A satellite's downlink antenna has four radiating elements that must fold for launch and straighten by themselves.

- Frequency 437.15 MHz; a quarter wave, about 171 mm, from the feed screw to the tip.
- The root lies in a plastic seat 10.4 mm wide and 0.4 mm deep, under a flat clamping face, and is held over 16 mm.
- Two M2.5 screws hold it, 4 and 11 mm from the root end. The first is the feed screw.
- Just outside the mount it folds through 90 degrees, toward the clamping face's side, and may stay so for months.
- On release it must return straight and stay there with no latch or other moving part.
- Vacuum and sunlight.
- 16 needed a year.

With no hinge or latch allowed, the element itself has to be the spring. A strip curved across its width does this: it is stiff when straight, and goes flat where it folds.

I use 301 spring stainless, 0.12 mm thick, 10 mm wide and curved at R22. At the fold the strain is 0.06/22 = 0.27% in each direction. That combines to 1.73 x 193,000 x 0.0027/1.3, about 700 MPa, below the strip's yield of 965 MPa. A 0.3 mm strip of the same curve would reach about 1,750 MPa and stay bent.

The length is 175 mm, which leaves 171 mm beyond the feed screw. The outline, its R2 corners and the two 2.7 mm holes are laser-cut, then the strip is rolled to its curve. When free, the root stands about 0.7 mm high, so the clamping face presses it firmly into the 0.4 mm seat.

The part in CadQuery (millimetres):

```python
"""Blade."""

import math
import cadquery as cq

TAPE_W, TAPE_R, TAPE_CORNER, TAPE_HOLE = 10, 22, 2, 2.7
TAPE_T = 0.12  # as measuring tape
TAPE_ANGLE = TAPE_W / (TAPE_R + TAPE_T / 2)
TAPE_HOLES = (4, 11)
BLADE_L = 175


def tape_outline(length, holes):
    return (
        cq.Workplane("XY")
        .box(length, TAPE_W, 2 * TAPE_W, centered=(False, True, True))
        .edges("|Z")
        .fillet(TAPE_CORNER)
        .faces(">Z")
        .workplane(origin=(0, 0, 0))
        .pushPoints([(x, 0) for x in holes])
        .hole(TAPE_HOLE)
    )


length = BLADE_L
holes = TAPE_HOLES

half = TAPE_ANGLE / 2
back = TAPE_R + TAPE_T
hollow = TAPE_R
back_y, back_z = back * math.sin(half), back - back * math.cos(half)
hollow_y, hollow_z = hollow * math.sin(half), back - hollow * math.cos(half)

result = (
    cq.Workplane("YZ")
    .moveTo(-back_y, back_z)
    .threePointArc((0, 0), (back_y, back_z))
    .lineTo(hollow_y, hollow_z)
    .threePointArc((0, TAPE_T), (-hollow_y, hollow_z))
    .close()
    .extrude(length)
    .intersect(tape_outline(length, holes))
)
```
